A wire gate keeps the frames in an open wafer rack, and the right wall must carry it. The wall is otherwise settled: 12.5 mm thick (x from its inner face), 305 deep (y from the middle, front negative) and 205 high (z from the table). It has frame grooves 7.6 deep between z 12 and 169, and its other fixings. Add the gate's seat.
- Gate: a C of 3 mm wire, arms 40 long at z 2 and 184.5, tips 11 and 7.3 long turned toward each other, bends of radius 4.
- Its axis is upright at x 6.25, y −137.
- A spring 2.9 across sits under the upper tip, 4 long at those heights.
- It locks 44° inward of square and parks 263° the other way, within the outer face. At both it rises 2 mm and must not turn.
- It can be pressed 0.5 mm down, but never below the table.
- Frames push 61 N, nearly along the arms.
- 300 a year.

The gate has to pass over and under the wall's front, so I lower that part to a nose ending at z 181. All of it is milled into the same 6063-T6 plate, which is then anodised.

The upper hole is 3.2 mm wide and 11.5 mm deep, so its floor gives the spring its 4 mm. The lower one is 8 mm deep. Both stop about 0.8 mm short of the frame grooves. Countersinks make room for the wire's bends.

Under the nose the lower arm swings against a face at z 3.5; pressed 0.5 mm, the 3 mm wire just reaches table level. Behind that face a keel comes down to z 1.5 and stops the arm at both ends. There a notch 3.2 mm wide and 2 mm deep takes the rising arm.

The parked upright lies in a channel 6 mm wide and 3.3 mm deep, which leaves 1.6 mm behind the grooves. A second channel runs further back.

CAD program (CadQuery, mm):

```python
"""Right plate."""

from math import asin, atan, cos, degrees, radians, sin, sqrt
import cadquery as cq

WIDTH, DEPTH, HEIGHT = 316.8, 305, 205
FRONT, REAR = -DEPTH / 2, DEPTH / 2
M4_CLEAR = 4.5
M4_CBORE = 8
M4_CBORE_DEPTH = 4.5
M3_CLEAR = 3.4
M3_CSINK = 7.3
FRAME_FLATS = 305
FRAME_D = 325
FRAME_PLAY = 2
SLOTS, PITCH, FIRST_SHELF, SLOT_W, SLOT_DEPTH = 25, 6.3, 12.5, 4.8, 7.6
SLOT_Z = [FIRST_SHELF + SLOT_W / 2 + i * PITCH for i in range(SLOTS)]
SPAN = FRAME_FLATS + FRAME_PLAY - 2 * SLOT_DEPTH
PLATE_T = (WIDTH - SPAN) / 2
PLATE_X = (SPAN + PLATE_T) / 2
LEAD_IN, OUTER_CHAMFER = 5, 1
FLARE, FLARE_L = 0.5, 25  # it runs well past the bevel, where a frame's round rim first meets a rib
RECESS_Z, RECESS_W = 188, 12  # wide groove under the top band
SCORE_DEPTH = 0.5  # vee line along the bottom band, level with the crossbars
STACK_PIN_PROUD = 5
STACK_PIN_Y = 6
STACK_PIN_L, PIN_HOLE, PIN_PILOT, PIN_PILOT_DEPTH = 12, 4.97, 4.8, 8  # ISO 2338 pin, pressed into a reamed hole
SOCKET_D, SOCKET_DEPTH = 5.5, 7  # takes the pin of the cassette below
STACK_PIN_IN = STACK_PIN_L - STACK_PIN_PROUD
WIRE_D = 3
WIRE_BEND = 4
GATE_REACH = 40
GATE_Y = -137
GATE_BOTTOM = 2
GATE_HOLE, UPPER_HOLE_DEPTH, LOWER_HOLE_DEPTH = 3.2, 11.5, 8  # both are closed to the slots
UPPER_CSINK, LOWER_CSINK, NOTCH_RAMP = 3.8, 7.8, 2.5  # room for the bends of the wire
NOTCH_DEPTH = 2
NOTCH_RUN_OUT = 8
STEP_Y, NOSE_TOP, KEEL_Z = -67, 181, 1.5
SWING_Z = GATE_BOTTOM + WIRE_D / 2
CHANNEL_W, CHANNEL_DEPTH = 6, 3.3
CHANNEL_Y = (GATE_Y + GATE_REACH - WIRE_BEND + CHANNEL_W / 2, STEP_Y - CHANNEL_W / 2)  # the gate parks in the front one
PAST_CENTRE = 2  # locked, the arms point just behind the frames' centre, so frames push the lower one against the keel
GATE_LOCKED = degrees(atan(GATE_Y / PLATE_X)) - PAST_CENTRE
GATE_PARKED = 270 - degrees(asin((PLATE_T - WIRE_D) / 2 / GATE_REACH))  # the upright lies flush with the outer face
BLOCK_Y = 29
AXIS_Z = 199  # bridge screws and handle pivots
BAR_W, BAR_T, BAR_R, BAR_Z, BAR_Y = 18, 6, 2.5, 6.5, (-31, 129)
MORTISE_DEPTH, MORTISE_PLAY = 10, 0.4  # the bars bottom in their mortises and are screwed from below
STOP_W = 10
STOP_T = 6
STOP_Y = sqrt((FRAME_D / 2) ** 2 - (SPAN / 2 - STOP_T) ** 2) + STOP_W / 2  # pushed home, a frame lies within the plates
STOP_SCREW_Z = (SLOT_Z[0], SLOT_Z[-2])  # both sides alike


def slot_outline(z):
    """A frame slot with its flared mouth, as (y, z) corners from the front of its shelf round to the front of its roof."""
    half = [(FRONT, SLOT_W / 2 + FLARE), (FRONT + FLARE_L, SLOT_W / 2), (REAR, SLOT_W / 2)]
    return [(y, z - w) for y, w in half] + [(y, z + w) for y, w in reversed(half)]


def on_arm(angle, along=GATE_REACH, across=0):
    """A point in the right plate's plan, measured from the gate's pivot along its arm."""
    a = radians(angle)
    return cq.Vector(
        PLATE_T / 2 - along * cos(a) - across * sin(a),
        GATE_Y - along * sin(a) + across * cos(a),
        0,
    )


def side_plate():
    """What both plates share, right-handed: rib tips on x = 0, outer face on x = PLATE_T."""
    outside = cq.Workplane("YZ", origin=(PLATE_T, 0, 0))
    below = cq.Workplane("YX")  # looks down, with y first
    top = cq.Workplane("XY", origin=(0, 0, HEIGHT))

    plate = (
        cq.Workplane("XY")
        .polyline([
            (LEAD_IN, FRONT),
            (PLATE_T - OUTER_CHAMFER, FRONT),
            (PLATE_T, FRONT + OUTER_CHAMFER),
            (PLATE_T, REAR),
            (0, REAR),
            (0, FRONT + LEAD_IN),
        ])
        .close()
        .extrude(HEIGHT)
    )

    slots = cq.Workplane("YZ")
    for z in SLOT_Z:
        slots = slots.polyline(slot_outline(z)).close()
    recess = cq.Workplane("YZ").center(0, RECESS_Z).rect(DEPTH, RECESS_W).extrude(SLOT_DEPTH)
    score = cq.Workplane("XZ").center(0, BAR_Z).polygon(4, 2 * SCORE_DEPTH).extrude(DEPTH / 2, both=True)
    mortises = (
        cq.Workplane("YZ")
        .pushPoints([(y, BAR_Z + MORTISE_PLAY / 2) for y in BAR_Y])
        .rect(BAR_W + MORTISE_PLAY, BAR_T + MORTISE_PLAY)
        .extrude(MORTISE_DEPTH)
        .edges("|X")
        .fillet(BAR_R)
    )
    plate = plate.cut(slots.extrude(SLOT_DEPTH)).cut(recess).cut(score).cut(mortises)

    return (
        plate.copyWorkplane(outside)
        .pushPoints([(-BLOCK_Y, AXIS_Z), (BLOCK_Y, AXIS_Z)])
        .cboreHole(M4_CLEAR, M4_CBORE, M4_CBORE_DEPTH, PLATE_T)
        .pushPoints([(STOP_Y, z) for z in STOP_SCREW_Z])
        .cskHole(M3_CLEAR, M3_CSINK, 90, PLATE_T)
        .copyWorkplane(below)
        .pushPoints([(y, PLATE_T / 2) for y in BAR_Y])
        .cskHole(M3_CLEAR, M3_CSINK, 90, BAR_Z)
        .pushPoints([(STACK_PIN_Y, PLATE_T / 2)])
        .hole(SOCKET_D, SOCKET_DEPTH)
        .copyWorkplane(top)
        .pushPoints([(PLATE_T / 2, STACK_PIN_Y)])
        .hole(PIN_HOLE, STACK_PIN_IN)
        .pushPoints([(PLATE_T / 2, STACK_PIN_Y)])
        .hole(PIN_PILOT, PIN_PILOT_DEPTH)
    )


blank = side_plate()
pivot, locked, parked = on_arm(0, 0), on_arm(GATE_LOCKED), on_arm(GATE_PARKED)
roof = SWING_Z + NOTCH_DEPTH

nose = (
    cq.Workplane("XY")
    .box(PLATE_T, STEP_Y - FRONT, HEIGHT - NOSE_TOP, centered=False)
    .translate((0, FRONT, NOSE_TOP))
)
keel = cq.Workplane("XY").box(PLATE_T, STEP_Y - FRONT, KEEL_Z, centered=False).translate((0, FRONT, 0))
channels = (
    cq.Workplane("XY")
    .pushPoints([(PLATE_T - CHANNEL_DEPTH / 2, y) for y in CHANNEL_Y])
    .rect(CHANNEL_DEPTH, CHANNEL_W)
    .extrude(HEIGHT)
)
swing = (
    cq.Workplane("XY")
    .polyline([
        (pivot.x, pivot.y),
        (locked.x, locked.y),
        (locked.x, FRONT),
        (PLATE_T, FRONT),
        (PLATE_T, parked.y),
        (parked.x, parked.y),
    ])
    .close()
    .extrude(SWING_Z)
)
run_out = (
    cq.Workplane("XY")
    .box(WIRE_D, NOTCH_RUN_OUT, roof, centered=False)
    .translate((parked.x, parked.y - NOTCH_RUN_OUT, 0))
)
plate = blank.cut(nose).cut(keel).cut(channels).cut(swing).cut(run_out)

for angle in (GATE_LOCKED, GATE_PARKED):
    notch = (
        cq.Workplane(cq.Plane(origin=pivot, xDir=on_arm(angle) - pivot, normal=on_arm(angle, 0, 1) - pivot))
        .polyline([(0, 0), (GATE_REACH, 0), (GATE_REACH, roof), (NOTCH_RAMP, roof), (0, roof + NOTCH_DEPTH)])
        .close()
        .extrude(GATE_HOLE / 2, both=True)
    )
    ramp = pivot - on_arm(angle, NOTCH_RAMP) + cq.Vector(0, 0, NOTCH_DEPTH)  # rounded like the bend that lies in it
    rim = cq.Wire.makeCircle(
        GATE_HOLE / 2, on_arm(angle, NOTCH_RAMP) + cq.Vector(0, 0, roof), cq.Vector(0, 0, 1)
    )
    bend = cq.Solid.extrudeLinear(rim, [], ramp)
    plate = plate.cut(notch).cut(cq.Workplane(obj=bend))

plate = (
    plate.copyWorkplane(cq.Workplane("XY", origin=(0, 0, NOSE_TOP)))
    .pushPoints([(pivot.x, pivot.y)])
    .cskHole(GATE_HOLE, UPPER_CSINK, 90, UPPER_HOLE_DEPTH)
    .copyWorkplane(cq.Workplane("YX", origin=(0, 0, SWING_Z)))
    .pushPoints([(pivot.y, pivot.x)])
    .cskHole(GATE_HOLE, LOWER_CSINK, 90, LOWER_HOLE_DEPTH)
)
# the lower countersink is open down through the keel
mouth = cq.Workplane("XY").center(pivot.x, pivot.y).circle(LOWER_CSINK / 2).extrude(SWING_Z)

result = plate.cut(mouth)
```
